- Makes a hose swivel's body turn with the drum, so that the hose needn't drag it round.
- Datum: the drum's centre line and the flat outer face of its spring case, 1.5 mm mild steel with a 40 mm centre hole.
- The swivel body's tail is a block 40 mm wide whose square end lies 34 mm from the centre line. It begins 5.7 mm above the case's face, is 32 mm deep along the axis, and floats 0.4 mm either way. It must lift out for service.
- A retaining ring on the axle needs a clear circle of 20 mm radius.
- Torque: up to 3.5 N m either way, when the seals have stuck after a rest.
- Oil mist and splashes.
- One per reel, 2,000 a year.

A U of 3 mm DC01 does this with one blank and two bends, and the same grade as the case makes spot welding simple. It is coated together with the case.

The walls stand 43 mm apart. With 1.5 mm of play each side they pass on torque but don't force the body off its own bearing surface, and the tail lifts out freely.

The U is 25 mm long and centred 35 mm from the drum's centre line. The tail's end, where contact falls, therefore meets the middle of each wall, and the ring's circle stays clear by 2.5 mm.

The contact force is 3.5 / 0.034 = 103 N. Even at the top of a 26 mm wall it bends the foot to only about 63 MPa.

The floor stays at least 2.3 mm below the floating body. The inside bend radius equals the thickness, and the walls' free corners are rounded.

CAD program (CadQuery, mm):

```python
"""Swivel fork.

Origin on the spring case's outer face, 35 mm from the drum's centre line;
y runs along the drum's radius, z away from the case.
"""

import cadquery as cq

SHEET = 3
BODY_W = 40
FORK_GAP = BODY_W + 3
FORK_H = 26
FORK_W = 25

gap = (
    cq.Workplane("XY", origin=(0, 0, SHEET))
    .box(FORK_GAP, 2 * FORK_W, 2 * FORK_H, centered=(True, True, False))
    .edges("|Y and <Z")
    .fillet(SHEET)
)

result = (
    cq.Workplane("XY")
    .box(FORK_GAP + 2 * SHEET, FORK_W, FORK_H, centered=(True, True, False))
    .edges("|Y and <Z")
    .fillet(2 * SHEET)
    .cut(gap)
    .edges("|X and >Z")
    .fillet(SHEET)
)
```
